In a miniature outer-rotor motor, this part holds the stator and both shaft bearings and fixes them to a plastic seat; 120,000 are needed a year. Measured up from the seat, the stator has a 4.00 mm bore and lies between 2.6 and 4.6 mm, its coils reach down to 2.0 mm and their leads leave to one side, while three M1.4 screws on a 6.6 mm circle come up 1.6 mm through the seat. The bearings are 1 x 3 x 1 mm with 3.8 x 0.3 mm flanges, their outer faces at 0.2 and 5.2 mm; the rotor runs 0.15 mm from the stator at 50,000 rpm, pulls up with 0.9 N and reacts with 6.4 mN m.

With an air gap of 0.15 mm, the bearings and stator must share one axis. The bearing bore and stator seat are therefore turned in one chucking, from 6061 aluminium, which also leads heat from the stator to the foot.

The tube is 3.96 mm outside, leaving 0.02 mm all round for adhesive, and 2.99 mm inside, so the bearings sit 0.01 mm tight. Its wall is just under 0.5 mm. A 4.8 mm step sets the stator's height.

The lower bearing's flange sits in a pocket 4.2 mm wide and 0.5 mm deep. The rotor's pull presses it up against the shoulder, so the fit doesn't carry the thrust.

The foot is 9.4 mm across and 1.7 mm thick, which keeps the screw tips inside their threads and the coils clear. Three scallops are milled between the screws; the leads leave through one.

The part in build123d (millimetres):

```python
"""Motor base."""

from build123d import *

MOTOR_PCD = 6.6
MOTOR_SCREW_D = 1.4
BASE_D, BASE_T, SCALLOP_D, SCALLOP_R = 9.4, 1.7, 4, 5.2
STEP_D, STATOR_Z, TUBE_D, TUBE_TOP, POCKET_D, POCKET_H = 4.8, 2.6, 3.96, 4.9, 4.2, 0.5
BEARING_D = 3
BEARING_SEAT_D, LEAD_IN = BEARING_D - 0.01, 0.1

with BuildPart() as base:
    with BuildSketch(Plane.XZ) as section:
        Polygon((POCKET_D / 2, 0), (BASE_D / 2, 0), (BASE_D / 2, BASE_T), (STEP_D / 2, BASE_T), (STEP_D / 2, STATOR_Z), (TUBE_D / 2, STATOR_Z),
                (TUBE_D / 2, TUBE_TOP), (BEARING_SEAT_D / 2, TUBE_TOP), (BEARING_SEAT_D / 2, POCKET_H), (POCKET_D / 2, POCKET_H), align=None)
        chamfer([v for v in section.vertices() if v.Y > STATOR_Z + LEAD_IN or v.X < BEARING_D / 2], LEAD_IN)
    revolve(axis=Axis.Z)
    with BuildSketch():
        with PolarLocations(MOTOR_PCD / 2, 3):
            Circle(MOTOR_SCREW_D / 2)
        with PolarLocations(SCALLOP_R, 3, 180):
            Circle(SCALLOP_D / 2)
    extrude(amount=BASE_T, mode=Mode.SUBTRACT)

result = base.part
```
